Two of a toy quadcopter's four rotors turn clockwise, seen from above, and each needs a propeller that lifts 0.19 N; that makes 200,000 a year. It goes on a plain 0.8 mm motor shaft that stands 4.3 mm out of a fixed boss 2.2 mm across. The motor runs at up to 47,000 rpm unloaded and stalls at 2 mN·m. Seen from above, the hull's side comes within 23.5 mm of the shaft's axis, and the air should blow down past it. Users push propellers on and pull them off by hand, and blades will strike furniture.

A diameter of 43 mm is about the most that blows past the hull's side, with 2 mm to spare. The blades are thin and get struck, so I mould them in PA6, which is tough.

Each blade is about 7 mm wide, 0.7 mm thick in the middle and 0.4 mm at the edges. Its angle falls from 36 degrees near the hub to 13 at the tip, since the outer part moves faster. The tip's two outermost corners are rounded. The slanted cut still leaves a blunt corner of about 125 degrees on the leading edge, which needs a radius of 1 mm too before the part is made.

At 47,000 rpm one blade, about 0.08 g at a radius of 12 mm, pulls with 0.00008 x 0.012 x 4,920² = 23 N. Over about 2.7 mm² at the root that is 9 MPa.

Only a 1.6 mm land of 0.75 mm bore grips the shaft; below it a 0.83 mm guide leads the shaft in. Pull-off is estimated at 35 N, so the grip passes about 35 x 0.4 = 14 mN·m, well over the stall torque. The bore's floor stops on the shaft's end and keeps the hub 0.6 mm off the boss.

The part in CadQuery (millimetres):

```python
"""Propeller CW. z runs up the shaft's axis: the motor's boss ends at z = 32.4, and the shaft at z = 36.7."""

from math import cos, radians, tan
import cadquery as cq

CAN_TOP = 31.8
NOSE_H = 0.6
SHAFT_OUT = 4.3
HUB_D, HUB_Z0, HUB_Z1 = 4.7, 33, 40
PROP_BORE = 0.75
PROP_LAND = 1.6
PROP_GUIDE = 0.83
BORE_FLOOR = 0.9  # it stops on the shaft's end, so that the hub clears the can
BLADE_Z, BLADE_T, BLADE_EDGE = 36.6, 0.7, 0.4
BLADE_ROWS = [(1.2, 1.3, -1.5, 45), (4, 1.8, -2.3, 36), (8, 2.4, -3.4, 26), (13, 2.8, -3.9, 19), (18, 2.9, -3.5, 15), (22, 2.8, -2.6, 13)]
BLADE_CAMBER, PROP_R = 0.05, 21.5
SHAFT_TOP = CAN_TOP + NOSE_H + SHAFT_OUT


def camber_line(lead, trail, pitch):
    """Trailing edge, middle and leading edge of a blade's section, as (y, z)."""
    rise = tan(radians(pitch))
    return [(y, BLADE_Z + y * rise + bow * (lead - trail)) for y, bow in ((trail, 0), ((lead + trail) / 2, BLADE_CAMBER), (lead, 0))]


spins = -1

sections = []
for r, *section in BLADE_ROWS:
    line = camber_line(*section)
    half = [t / 2 / cos(radians(section[2])) for t in (BLADE_EDGE, BLADE_T, BLADE_EDGE)]
    upper, lower = ([(y, z + way * h) for (y, z), h in zip(line, half)] for way in (1, -1))
    sections.append(
        cq.Workplane("YZ", origin=(r, 0, 0))
        .moveTo(*upper[0])
        .threePointArc(upper[1], upper[2])
        .lineTo(*lower[2])
        .spline([lower[1], lower[0]], includeCurrent=True)
        .close()
        .val()
    )

tip = (
    cq.Sketch()
    .polygon([(0, -6), (PROP_R - 4.5, -6), (PROP_R - 0.6, -2.2), (PROP_R, 1.9), (PROP_R - 2, 4.6), (0, 4.6), (0, -6)])
    .vertices(">>X[-2]")
    .fillet(3)
    .reset()
    .vertices(">X")
    .fillet(1.2)
    .reset()
)
blade = cq.Workplane(obj=cq.Solid.makeLoft(sections)).intersect(
    cq.Workplane("XY", origin=(0, 0, HUB_Z0)).placeSketch(tip).extrude(HUB_Z1 - HUB_Z0)
)

r = HUB_D / 2
prop = (
    cq.Workplane("XZ")
    .polyline([
        (0.55, HUB_Z1), (0.5, SHAFT_TOP + BORE_FLOOR), (0, SHAFT_TOP + BORE_FLOOR), (0, SHAFT_TOP), (PROP_BORE / 2, SHAFT_TOP), (PROP_BORE / 2, SHAFT_TOP - PROP_LAND),
        (PROP_GUIDE / 2, SHAFT_TOP - PROP_LAND - 0.2), (PROP_GUIDE / 2, HUB_Z0 + 0.3), (0.6, HUB_Z0), (r - 0.5, HUB_Z0), (r, HUB_Z0 + 1.3), (r - 0.04, HUB_Z1 - 2),
    ])
    .radiusArc((0.55, HUB_Z1), -2.05)
    .close()
    .revolve(360, (0, 0, 0), (0, 1, 0))
    .union(blade)
    .union(blade.rotate((0, 0, 0), (0, 0, 1), 180))
)
if spins < 0:
    prop = prop.mirror("XZ")

result = prop
```
